A hand controller of 190 g, with a grip 36 mm across, is pushed butt first into a hard cup on a data glove, and this part keeps the two from knocking together. Measured along the axis from the deepest point inside, the cup's radius is 6.6 mm at 1.2 mm, 12.9 mm at 6.1 mm, 17.2 mm at 15.3 mm and 19.7 mm at 28.1 mm; a latch window begins at 25.3 mm, through which the latch presses the grip sideways with 12 N, and from 23.5 mm on one side of the wall steps inward by about 1 mm, with which the part must lie flush. The glove is worn indoors at 0 to 40 °C by many users, and 200 sets are built each year.

The controller weighs only 1.9 N, and the latch presses it sideways with 12 N. Even if all of that fell on 50 mm² of the lining, it would be 0.24 N/mm², which squeezes rubber with a modulus of 3.5 N/mm² by about 7%. So the step in the cup's wall sets the thickness, not the load. About 1 mm of rubber brings the lining flush with it, so the grip meets no edge on that side.

The outside follows the cup. The rim lies 23.3 mm from the bottom: just short of the step, and 2 mm short of the latch window, so nothing has to be cut out for the latch.

I choose EPDM, pressed in a mould. The shape widens all the way from the bottom to the rim, so a plain two-part mould that parts at the rim is enough and the core pulls straight out. It needs no ribs or lips, because it can be bonded over its whole outer face.

CAD program (CadQuery, mm):

```python
"""Cup liner. X is the cup's axis and points out of its mouth; the deepest point inside the cup is at x = -60.3."""

import cadquery as cq

CUP_WALL = 1.4
CUP_PROFILE = [(4, 22.5), (-17, 22.4), (-33, 21), (-46, 18.3), (-55.5, 13.8), (-60.5, 7), (-61.7, 0)]
LINER_RIM, LINER_T = -37, 1  # a rubber liner cushions the butt of the grip


def cup_body(less=0):
    points = [(x * (1 + less / CUP_PROFILE[-1][0]), r * (1 - less / CUP_PROFILE[0][1])) for x, r in CUP_PROFILE]
    return (
        cq.Workplane("XY")
        .spline(points, tangents=[(-1, 0), (0, -1)])
        .lineTo(points[0][0], 0)
        .close()
        .revolve(360, (0, 0), (1, 0))
    )


below_rim = cq.Workplane("YZ", origin=(LINER_RIM, 0, 0)).rect(60, 60).extrude(-30)

result = cup_body(CUP_WALL).cut(cup_body(CUP_WALL + LINER_T)).intersect(below_rim)
```
